- Short post in the rear wall of a welded gantry. It divides the upper bay and carries one end of a louvre.
- Above and below it are rails of 70 x 70 mm tube, 285 mm apart, to which it is welded.
- One side takes the ends of five steel blades, 0.6 kg each, spaced over the full height. Leaning, each is 24 mm deep.
- The opposite side takes a stick-on cable duct, 40 mm wide and 280 long.
- It bears the blades, a hand's push and a share of a robot arm's weight: the arm hangs from the roof almost in line with the post, the upper rail helps to carry it, and the post props that rail on the lower one. Allow 1 kN.
- Coated with the gantry; 40 a year.

Three kilograms of blades ask nothing of a post, and 1 kN from the arm puts only 1.3 N/mm² on its 780 mm² of steel, so its neighbours choose the section. I use the rails' own 70 x 70 x 3 tube in S235. It lies flush with them front and back, gives the 40 mm duct a flat seat with 9 mm to spare on each side before the corners round off, and needs no further stock size.

It is sawn square to 285 mm and has no end plates, since the rails close both ends. That also shuts the air in during welding, so one 4.5 mm vent is drilled in the rear face, 60 mm from the lower end.

The part in build123d (millimetres):

```python
"""Upright."""

import math
from build123d import *

VENT = 4.5  # a hole in each tube that welding closes
GANTRY_H = 1930
TUBE = 70
TUBE_WALL = 3
TOP_Z = GANTRY_H - TUBE / 2
REAR_RAIL_Z = 1540
UPRIGHT_L = TOP_Z - REAR_RAIL_Z - TUBE
UP = (0, 0, 1)
RIGHT = (1, 0, 0)
BACK = (0, 1, 0)
HANG = (Align.CENTER, Align.CENTER, Align.MAX)


def at(origin, z=UP, x=None):
    """A place whose z looks along z."""
    return Plane(origin, x or (BACK if abs(z[0]) > 0.9 else RIGHT), z).location


def drilled(d, depth):
    Cylinder(d / 2, depth, align=HANG, mode=Mode.SUBTRACT)


def box_tube(w, h, wall, length, holes=(), mitres=(0, 0)):
    """Hollow section along z from 0, w along x, with holes (side, along, across, diameter). A mitre moves its cut along z by tan(angle) times x."""
    with BuildPart() as tube:
        with BuildSketch(Plane.XY.offset(-w * any(mitres))):
            RectangleRounded(w, h, 2 * wall)
            RectangleRounded(w - 2 * wall, h - 2 * wall, wall, mode=Mode.SUBTRACT)
        extrude(amount=length + 2 * w * any(mitres))
        if any(mitres):
            for z, angle, keep in zip((0, length), mitres, (Keep.TOP, Keep.BOTTOM)):
                split(bisect_by=Plane((0, 0, z), z_dir=(-math.tan(math.radians(angle)), 0, 1)), keep=keep)
        for side, along, across, d in holes:
            with Locations(at((side[0] * w / 2, side[1] * h / 2, along), side) * Pos(across, 0)):
                drilled(d, wall + 1)
    return tube.part


def frame_tube(length, side=TUBE, **ends):
    return box_tube(side, side, TUBE_WALL, length, [(BACK, 60, 0, VENT)], **ends)


result = frame_tube(UPRIGHT_L)
```
